Wind and rain can pass an entrance door's lock cylinder through its slot in the wood, and a small seal behind the outside handle plate has to close that path. The cylinder has a 17 mm round head over a 10 mm web with a round end, 33 mm high in all. The slot round it is 20 × 37 mm with round ends. The plate lies on the flat oak face and has a recess in its back, 33 × 51 mm with round ends and 2 mm deep. Slot and recess are both centred on the middle of the cylinder's height. The seal must go on with the plate, by hand, after the cylinder is in, and must not hold the plate off the wood. It stays squeezed for years in damp and frost; 40 are needed a year.

Closed-cell EPDM sponge takes up no water, stays soft in frost and keeps pressing. For 40 a year it is laser cut from self-adhesive sheet, with no tool to pay for.

The sheet is 3 mm thick and the recess 2 mm deep, so the plate squeezes the pad by a third as it comes down flat on the wood. The sponge is soft enough for the plate's screws to close it fully.

The outline is 32 × 50 mm with round ends, which drops into the recess with 0.5 mm to spare all round. It overlaps the slot in the wood by at least 6 mm on every side, and that band is the seal against the oak.

The opening follows the cylinder's profile but is 0.5 mm smaller all round. It stretches over the cylinder as the plate is pushed on, and grips it. The adhesive side goes to the plate, so the pad stays in place while it is threaded over.

CAD program (OpenSCAD, mm):

```openscad
// Cylinder seal. Self-adhesive, drawn at its free thickness; it grips the cylinder and presses on the stile.
// The origin is level with the middle of the handle plate, 48 above the middle of the cylinder's height, on the face that meets the oak; y is up.

$fn = 96;

CENTRES = 70;
SPINDLE_Z = 30;
CYLINDER_Z = SPINDLE_Z - CENTRES;
EURO_D = 17;
EURO_WEB = 10;
EURO_H = 33;
EURO_MIDDLE = CYLINDER_Z + (EURO_D - EURO_H) / 2;
PAD_L = 50;
PAD_W = 32;
PAD_T = 3;
PAD_GRIP = 0.5;

// An upright slot, centred, with its length over the round ends.
module slot(length, width) {
    hull()
        for (side = [-1, 1])
            translate([0, side * (length - width) / 2])
                circle(d = width);
}

// The cylinder's outline about its key's axis.
module euro_profile(play = 0) {
    web = EURO_H - EURO_D / 2 - EURO_WEB / 2;
    width = EURO_WEB + 2 * play;
    circle(r = EURO_D / 2 + play);
    translate([0, -web / 2])
        slot(web + width, width);
}

linear_extrude(PAD_T)
    difference() {
        translate([0, EURO_MIDDLE])
            slot(PAD_L, PAD_W);
        translate([0, CYLINDER_Z])
            euro_profile(-PAD_GRIP);
    }
```
